On a tilting rotary table this pedestal holds the tilt drive with its axis 108 mm over a steel base, and takes 100 N m about that axis and 400 N along it, in flood coolant. Along the axis from the foot's middle, positive toward the cradle, the drive unit seats at +1 (pilot 100 mm, flange 144 mm, eight M5 on 130 mm) with its motor behind; a turning ring 160 mm across has its back at +38.5 and a 143 mm boss that reaches in to +33; a round cover, its mouth 160.4 mm wide for 9 mm and then 159 mm, comes up to -27 from behind, with M4 screws at -32 on top and at both sides. The base has M6 threads 138 mm across by 46 mm along and two 6 mm pins 100 mm apart across the axis; 300 pedestals are needed a year.

A barrel on a leg with a cross rib and a foot is a natural casting. At 300 a year I sand cast it in A356, with 1 degree of draft and 3 mm of stock on machined faces, save the rear spigot with 1.3 to 2.1 mm and the screw seats with about 1.5 mm.

The bore of 144 mm runs 37 mm deep to the seat, so the ring's boss turns inside it with 0.5 mm of gap all round. Behind the seat a shelf 21 mm thick takes blind M5 threads 15.5 mm deep. The rear spigot is stepped: 160.2 mm under the cover's mouth, then 158.6 mm with an O-ring groove behind the screws. Two notches let a lever start the cover.

The torque pulls each foot screw with 100 / (2 × 0.138) = 362 N, the thrust with about 470 N. An M6 at 9 N m clamps with some 7.5 kN. One pin stands in a reamed hole, the other in a slot that points at it, so their distance need not be exact.

The model, in FreeCAD:

```python
"""Drive pedestal, drawn with z along the tilt axis toward the cradle, and y up.
The origin lies on the axis over the foot's middle, so the sole is at y = -108."""

import FreeCAD as App
import Part
from FreeCAD import Vector
from math import atan2, cos, radians, sin, tan

FIT = 0.02
GAP = 0.5  # between a turning and a standing face
DRAFT, STOCK, BLEND = 1, 3, 2.5  # castings: degrees, machining stock, inside corners
CLEAR = {3: 3.4, 4: 4.5, 5: 5.5, 6: 6.6, 25: 25.5}
PITCH = {3: 0.5, 4: 0.7, 5: 0.8, 6: 1, 25: 1.5}
THIN_CORD, CORD, THICK_CORD, LEAD_IN = 1.5, 2, 3, 1  # O-rings and their lead-ins
GROOVE = {THIN_CORD: (2, 1.2), CORD: (2.7, 1.5), THICK_CORD: (4, 2.55)}  # width and depth, for 15 to 25 % of squeeze
TAP_ROOM, CONE = 2.5, 0.18  # pitches drilled beyond a blind thread; a drill's point, as a share of its diameter
DOWEL_D, DOWEL_L = 6, 16
DOWEL_SLOT = (8, DOWEL_D + FIT)  # a foot's second dowel stands in a slot that points at the first, so their distance is free
MOUNT_TAP = (5, 15.5)
COVER_TAP = (4, 10)
BASE_T = 21
AXIS_Z = 129
SOLE = BASE_T - AXIS_Z
DRIVE_X = -147
DRIVE_FOOT, DRIVE_LEG, DRIVE_RIB = (158, 62), (124, 26), (30, 54)
DRIVE_SCREWS, DRIVE_DOWELS = (138, 46), (-50, 50)
FOOT_T = 18
FOOT_CORNER = 4
SEAT_T, SEAT_D, SEAT_H, SEAT_OFF = 16, 46, 4, 12
DRIVE_D, DRIVE_NOSE, DRIVE_SEAM, DRIVE_REAR, DRIVE_ROOM = 164, 161, -27, -45, 130
COVER_SCREW = 5
COVER_ANGLES = (0, 90, 180)
COVER_MOUTH = 160.4
COVER_STEP = 9
COVER_BORE = 159
COVER_GROOVE = DRIVE_REAR + 4
COVER_SPIGOT, COVER_NOSE, SPIGOT_STEP = COVER_MOUTH - 0.2, COVER_BORE - 0.4, DRIVE_SEAM - COVER_STEP + GAP
PRY_ANGLES, PRY_L, PRY_W, PRY_DEPTH = (60, 240), 18, 10, 2  # notches to lever the cover off
PRY_R = (COVER_SPIGOT + PRY_W + GAP) / 2
CASE_D = 144
CASE_SEAT = -20
PILOT_D = 100
CASE_PCD = 130
SHELF_T = 21
MOUNT_ANGLES = [a + b for a in range(0, 360, 90) for b in (30, 60)]
FLANGE_X = -94
FLANGE_T = 12
RING_W = 14.5
RING_FLOOR = 20
RING_FRONT = RING_FLOOR + FLANGE_T
TILT_X = FLANGE_X - RING_FRONT
DRIVE_FRONT, DRIVE_SEAT = FLANGE_X - RING_W - GAP - DRIVE_X, TILT_X + CASE_SEAT - DRIVE_X

O, X, Y, Z = Vector(0, 0, 0), Vector(1, 0, 0), Vector(0, 1, 0), Vector(0, 0, 1)
BIG = 400


def turned(corners):
    """A turned piece, from the corners (diameter, z) of its half section."""
    points = [Vector(d / 2, 0, z) for d, z in corners]
    return Part.Face(Part.makePolygon(points + points[:1])).revolve(O, Z, 360)


def tube(inner, outer, z0, z1):
    return turned([(inner, z1), (outer, z1), (outer, z0), (inner, z0)])


def circle(pcd, angles, z=0):
    """Places on a bolt circle, at the given angles."""
    return [Vector(pcd / 2 * cos(radians(a)), pcd / 2 * sin(radians(a)), z) for a in angles]


def tapped(m, depth):
    """A blind thread going down from z = 0, in its deeper tap drill hole."""
    core, floor = m - PITCH[m], -depth - TAP_ROOM * PITCH[m]
    return turned([(0, 0), (m, 0), (m, -depth), (core, -depth), (core, floor), (0, floor - CONE * core)])


def reamed(d, depth):
    """A blind reamed hole going down from z = 0."""
    return turned([(0, 0), (d, 0), (d, -depth), (0, -depth - CONE * d)])


def lead_in(d, size=LEAD_IN):
    """The chamfer of a bore that a seal passes or a hand meets, going down from z = 0."""
    return turned([(0, 0), (d + 2 * size, 0), (d, -size), (0, -size)])


def ring_groove(bore, z, cord=CORD):
    width, depth = GROOVE[cord]
    return tube(bore - 2 * depth, bore + 1, z - width / 2, z + width / 2)


def slot(length, width, height):
    """A slot along x, going up from z = 0."""
    r, h = width / 2, (length - width) / 2
    a, b, c, d = Vector(-h, -r, 0), Vector(h, -r, 0), Vector(h, r, 0), Vector(-h, r, 0)
    curves = [Part.LineSegment(a, b), Part.Arc(b, Vector(h + r, 0, 0), c),
              Part.LineSegment(c, d), Part.Arc(d, Vector(-h - r, 0, 0), a)]
    return Part.Face(Part.Wire([curve.toShape() for curve in curves])).extrude(Vector(0, 0, height))


DOWEL_HOLE = DOWEL_L / 2 + 2


def inside_corners(part):
    corners = []
    for edge in part.Edges:
        middle = edge.discretize(3)[1]
        faces = [f for f in part.Faces if any(edge.isSame(e) for e in f.Edges)]
        if len(faces) != 2:
            continue
        n = [f.normalAt(*f.Surface.parameter(middle)) for f in faces]
        if n[0].dot(n[1]) < 0.95 and part.isInside(middle + (n[0] - n[1]) * 0.05, 1e-6, True):
            corners.append(edge)
    return corners


def rectangle(x, low, high, z):
    points = [Vector(-x, low, z), Vector(x, low, z), Vector(x, high, z), Vector(-x, high, z)]
    return Part.makePolygon(points + points[:1])


def drafted(across, along, low, high):
    """A block from y = low to high, drafted both ways from the parting at z = 0."""
    x, depth = across / 2, along / 2
    inset = depth * tan(radians(DRAFT))
    front = Part.makeWedge(-x, 0, low, low + inset, -x + inset, x, depth, high, high - inset, x - inset)
    front = front.rotated(O, X, -90).rotated(O, Y, 180)
    rear = Part.makeLoft([rectangle(x, low, high, 0),
                          rectangle(x - inset, low + inset, high - inset, -depth)], True, True)
    return front.fuse(rear).removeSplitter().Solids[0]


def casting(barrel):
    """A pedestal as cast: foot, leg and rib under its barrel, all drafted from the parting at z = 0."""
    cast = drafted(*DRIVE_FOOT, SOLE - STOCK - GAP, SOLE + FOOT_T)
    corners = [e for e in cast.Edges
               if abs(e.CenterOfMass.z) > DRIVE_FOOT[1] / 2 - 0.01 and e.BoundBox.XLength < 0.01]
    cast = cast.makeChamfer(FOOT_CORNER, corners)
    for across, along in (DRIVE_LEG, DRIVE_RIB):
        cast = cast.fuse(drafted(across, along, SOLE + FOOT_T / 2, 0)).removeSplitter()
    cast = cast.fuse(barrel).removeSplitter().Solids[0]
    return cast.makeFillet(BLEND, inside_corners(cast))


def machine_foot(piece):
    """Sole, screw seats, screw holes, and the dowels' hole and slot."""
    foot = piece.common(Part.makeBox(BIG, BIG, BIG, Vector(-BIG / 2, SOLE, -BIG / 2)))
    for i in (-1, 1):
        for j in (-1, 1):
            x, z = i * DRIVE_SCREWS[0] / 2, j * DRIVE_SCREWS[1] / 2
            foot = foot.cut(Part.makeCylinder(CLEAR[6] / 2, FOOT_T, Vector(x, SOLE, z), Y))
            seat = Vector(x + i * SEAT_OFF, SOLE + SEAT_T, z + j * SEAT_OFF)
            foot = foot.cut(Part.makeCylinder(SEAT_D / 2, SEAT_H, seat, Y))  # spot face under each head
    hole, second = [Vector(x, SOLE, 0) for x in DRIVE_DOWELS]
    foot = foot.cut(reamed(DOWEL_D, DOWEL_HOLE).rotated(O, X, 90).translated(hole))
    return foot.cut(slot(*DOWEL_SLOT, DOWEL_HOLE).rotated(O, X, -90).translated(second))


def drive_casting():
    front, rear, slope = DRIVE_FRONT + STOCK, DRIVE_REAR - STOCK, tan(radians(1.5 * DRAFT))
    r, bore, pilot, room = DRIVE_D / 2, CASE_D / 2 - STOCK, PILOT_D / 2 - STOCK, DRIVE_ROOM / 2
    seat, back = DRIVE_SEAT + STOCK, DRIVE_SEAT - SHELF_T

    # the barrel's front bulges, and starts at the parting with 1.5 times the draft
    start, end = Vector(r, 0, 0), Vector(DRIVE_NOSE / 2, 0, front)
    chord = end - start
    turn = atan2(-chord.x, chord.z) - radians(1.5 * DRAFT)
    middle = (start + end) * 0.5 + Vector(chord.z, 0, -chord.x) * (tan(turn / 2) / 2)
    rest = Part.makePolygon([end, Vector(0, 0, front), Vector(0, 0, rear),
                             Vector(r + rear * tan(radians(DRAFT)), 0, rear), start])
    outline = Part.Wire([Part.Arc(start, middle, end).toShape()] + rest.Edges)
    barrel = Part.Face(outline).revolve(O, Z, 360)

    half = [(0, front), (bore, front), (bore - (front - seat) * slope, seat), (pilot, seat), (pilot - seat * slope, 0),
            (pilot - (seat + back) * slope, back), (room, back), (room + (back - rear) * slope, rear), (0, rear)]
    hollow = turned([(2 * x, z) for x, z in half])
    rims = [e for e in hollow.Edges if isinstance(e.Curve, Part.Circle)
            and e.Curve.Radius > pilot + 5 and rear + 0.01 < e.CenterOfMass.z < front - 0.01]
    return casting(barrel).cut(hollow.makeFillet(3, rims))


def cover_screws(z, d):
    screw = tapped(*COVER_TAP).rotated(O, Y, 90).translated(Vector(d / 2, 0, z))
    return [screw.rotated(O, Z, a) for a in COVER_ANGLES]


pedestal = machine_foot(drive_casting())
pedestal = pedestal.common(Part.makeBox(BIG, BIG, DRIVE_FRONT - DRIVE_REAR, Vector(-BIG / 2, -BIG / 2, DRIVE_REAR)))

tools = [
    Part.makeCylinder(PILOT_D / 2, BIG, Vector(0, 0, -BIG / 2)),
    Part.makeCylinder(CASE_D / 2, DRIVE_FRONT - DRIVE_SEAT, Vector(0, 0, DRIVE_SEAT)),
    lead_in(CASE_D).translated(Vector(0, 0, DRIVE_FRONT)),
    lead_in(PILOT_D).translated(Vector(0, 0, DRIVE_SEAT)),
    tube(COVER_SPIGOT, DRIVE_D + 4 * BLEND, DRIVE_REAR, DRIVE_SEAM),
    tube(COVER_NOSE, DRIVE_D, DRIVE_REAR, SPIGOT_STEP),
    ring_groove(COVER_BORE, COVER_GROOVE, THICK_CORD),
]
for angle in PRY_ANGLES:
    notch = slot(PRY_L, PRY_W, PRY_DEPTH).rotated(O, Z, 90).translated(Vector(PRY_R, 0, DRIVE_SEAM))
    tools.append(notch.rotated(O, Z, angle))
tools += [tapped(*MOUNT_TAP).translated(p) for p in circle(CASE_PCD, MOUNT_ANGLES, DRIVE_SEAT)]
tools += cover_screws(DRIVE_SEAM - COVER_SCREW, COVER_SPIGOT)
for tool in tools:
    pedestal = pedestal.cut(tool)

result = pedestal.removeSplitter()
Part.show(result)
```
